This is the last gear of a wheel-drive servo and also its output shaft; it turns without end at about 45 rpm.

Take Z 0 at the fixed thrust face it stands on, in mm. From that face a plastic spigot, 5.8 diameter, rises to 4.6. A bronze bush, 6.0 bore, sits from 10.4 to 12.9 and takes upward thrust. The cover ends at 13.9; above it goes the customer's horn, with the standard 25-tooth spline, 5.9 across, and a 2.6 self-tapping screw. Stay below 20.

It is driven at 11.5 centres by an 11-tooth pinion: module 0.65, 25 degrees, shift -0.1, tip 8.5, from 1.4 to 6.9. The ratio is 24:11. Above 6.9 a 14.8 wheel turns on the pinion's axis.

The torque peaks at 0.68 N m, with 54 N of side pull at the horn. Grease is allowed. 200,000 a year.

With wheel, journal and spline in one acetal moulding, there is no joint to slip and all three can lie in one mould half, so they run true. Acetal slides well on both bronze and greased plastic.

The wheel has 24 teeth with fully round roots; I estimate 40 MPa there at 0.68 N m, against a yield near 65. Its top stops 0.6 mm below the neighbouring wheel, and the 7.6 mm hub passes that wheel with 0.3 mm to spare.

The bore is 5.9 mm for 0.1 mm of play on the spigot, and the journal 5.94 mm for 0.06 mm in the bush. Above the spigot the bore goes on as a cone, and the wheel is recessed to a 2 mm web, to keep the walls even.

The spline is 3.8 mm long. With its 2.2 mm pilot hole, the 5.5 mm root sees 21 MPa in shear. The gate goes under the rim, where nothing runs.

The model, in CadQuery:

```python
"""Output gear. One moulding from wheel to spline, with no stop lug."""

import math
import cadquery as cq

DRAFT = 0.5
WALL = 1.1
DECK = 1.4
ROOT = 0.4
LEAD_IN = 0.3
STAGE_1_FACE, STAGE_2_FACE, STAGE_4_FACE = 0.8, 1.8, 5
MODULE, PRESSURE_ANGLE = 0.65, 25
TEETH, SHIFT, TIP_D, FORM_D = 24, 0.13, 16.9, 14.6
CAP_TOP = 38.2
BOARD_THICK = 0.8
BOARD_Z = WALL + 1
BOARD_TOP = BOARD_Z + BOARD_THICK
MOTOR_LENGTH = 17
MOTOR_FACE = BOARD_TOP + MOTOR_LENGTH
DECK_UNDER = MOTOR_FACE + 0.2
DECK_TOP = DECK_UNDER + DECK
FLOAT, GEAR_GAP = 0.1, 0.5
FIRST_Z = DECK_TOP + 0.6
SECOND_Z = FIRST_Z + STAGE_1_FACE + GEAR_GAP
THIRD_Z = SECOND_Z + STAGE_2_FACE + GEAR_GAP
SPLINE_D, SPLINE_ROOT, SPLINE_TEETH, SPLINE_START, SPLINE_END = 5.9, 5.5, 25, 38.2, 42
HORN_HOLE, HORN_HOLE_DEPTH = 2.2, 7  # pilot for a 2.6 horn screw
BUSH_BORE = 6
BUSH_LENGTH = 2.5
BUSH_EDGE = 0.15
BUSH_Z = CAP_TOP - 1 - BUSH_LENGTH
HUB_D, HUB_FOOT, OUTPUT_Z, OUTPUT_RIM, OUTPUT_WEB, RUNNING_PLAY = 7.6, 8.4, 24.4, 11.4, 2, 0.06
OUTPUT_FACE = STAGE_4_FACE + MODULE
OUTPUT_WHEEL_Z, OUTPUT_CORE_END = THIRD_Z + STAGE_4_FACE - OUTPUT_FACE, 33.2
SPIGOT_D = 5.8
SPIGOT_PLAY = 0.1
SPIGOT_TOP = 28.9


def lean(height):
    """How far a drafted wall moves in over this height."""
    return abs(height) * math.tan(math.radians(DRAFT))


def turn(points):
    """A half section of (radius, z) points, revolved about the Z axis."""
    return cq.Workplane("XZ").polyline(points).close().revolve(360, (0, 0), (0, 1))


def socket(diameter, mouth, end, lead_in=LEAD_IN):
    """The half section of a hole with a lead-in at its mouth."""
    way, r = math.copysign(lead_in, end - mouth), diameter / 2
    return [(0, mouth), (r + lead_in, mouth), (r, mouth + way), (r, end), (0, end)]


def polar(radius, angle):
    return radius * math.cos(angle), radius * math.sin(angle)


def gear_plan(z):
    """Involute teeth with fully round roots. The wheel has a gap on +X."""
    tip, form = TIP_D / 2, FORM_D / 2
    alpha, step = math.radians(PRESSURE_ANGLE), math.tau / TEETH
    pitch = MODULE * TEETH / 2
    base = pitch * math.cos(alpha)
    thick = MODULE * (math.pi / 2 + 2 * SHIFT * math.tan(alpha))

    def roll(radius):
        return math.acos(base / radius)

    def half_angle(radius):
        return thick / (2 * pitch) + math.tan(alpha) - alpha - math.tan(roll(radius)) + roll(radius)

    radii = [form + (tip - form) * (k / 4) ** 1.5 for k in range(5)]

    # The root arc leaves the flank along its tangent and is deepest mid-gap
    half_gap = step / 2 - half_angle(form)
    bend = math.pi / 2 - half_gap - roll(form)
    root = form * math.cos(half_gap) - form * math.sin(half_gap) * math.tan(bend / 2)

    plan = cq.Workplane("XY", origin=(0, 0, z)).moveTo(*polar(form, half_gap))
    for k in range(TEETH):
        middle = (k + 0.5) * step
        rise = [polar(r, middle - half_angle(r)) for r in radii]
        fall = [polar(r, middle + half_angle(r)) for r in radii]
        plan = (
            plan.threePointArc(rise[1], rise[2])
            .threePointArc(rise[3], rise[4])
            .lineTo(*fall[4])
            .threePointArc(fall[3], fall[2])
            .threePointArc(fall[1], fall[0])
            .threePointArc(polar(root, middle + step / 2), polar(form, middle + step - half_angle(form)))
        )
    return plan.close()


def spline_plan(z):
    """Serrations with round crests and roots."""
    step, mean = math.tau / SPLINE_TEETH, (SPLINE_D + SPLINE_ROOT) / 4
    plan = cq.Workplane("XY", origin=(0, 0, z)).moveTo(*polar(mean, -step / 4))
    for k in range(SPLINE_TEETH):
        a = k * step
        plan = plan.threePointArc(polar(SPLINE_D / 2, a), polar(mean, a + step / 4))
        plan = plan.threePointArc(polar(SPLINE_ROOT / 2, a + step / 2), polar(mean, a + 3 * step / 4))
    return plan.close()


wheel_z, face = OUTPUT_WHEEL_Z - OUTPUT_Z, OUTPUT_FACE
shoulder, spline_z, end = BUSH_Z - FLOAT - OUTPUT_Z, SPLINE_START - OUTPUT_Z, SPLINE_END - OUTPUT_Z
hub, foot, journal = HUB_D / 2, HUB_FOOT / 2, (BUSH_BORE - RUNNING_PLAY) / 2
bore, bore_end, core_end = (SPIGOT_D + SPIGOT_PLAY) / 2, SPIGOT_TOP + GEAR_GAP - OUTPUT_Z, OUTPUT_CORE_END - OUTPUT_Z
web = wheel_z + face / 2

gear = gear_plan(wheel_z).extrude(face)
for z, way in ((wheel_z, 1), (wheel_z + face, -1)):
    recess = cq.Workplane("XY", origin=(0, 0, z)).circle(OUTPUT_RIM / 2).extrude(way * (face - OUTPUT_WEB) / 2, taper=5)
    gear = gear.cut(recess)
gear = gear.union(
    turn([(0, 0), (foot - 0.1, 0), (foot, web), (hub, web), (hub - 0.1, shoulder), (journal, shoulder), (journal, spline_z), (0, spline_z)])
)
gear = (
    gear.edges("%CIRCLE")
    .filter(lambda e: abs(abs(e.Center().z - web) - OUTPUT_WEB / 2) < 1e-4)
    .fillet(ROOT)
)
gear = (
    gear.edges("%CIRCLE")
    .filter(lambda e: abs(e.Center().z - shoulder) < 1e-4 and abs(e.radius() - journal) < 0.01)
    .fillet(BUSH_EDGE)
)
gear = gear.union(spline_plan(spline_z).extrude(end - spline_z))
gear = gear.cut(turn([(SPLINE_D / 2 - 0.12, end), (journal + 0.1, end - LEAD_IN), (journal + 0.1, end)]))
# Bore for the fixed spigot, cored on above it to even the wall
gear = gear.cut(
    turn([(0, 0), (bore + ROOT, 0), (bore, ROOT), (bore - lean(bore_end), bore_end), (bore - 1.2, core_end), (0, core_end)])
)
gear = gear.cut(turn(socket(HORN_HOLE, end, end - HORN_HOLE_DEPTH)))

result = gear
```
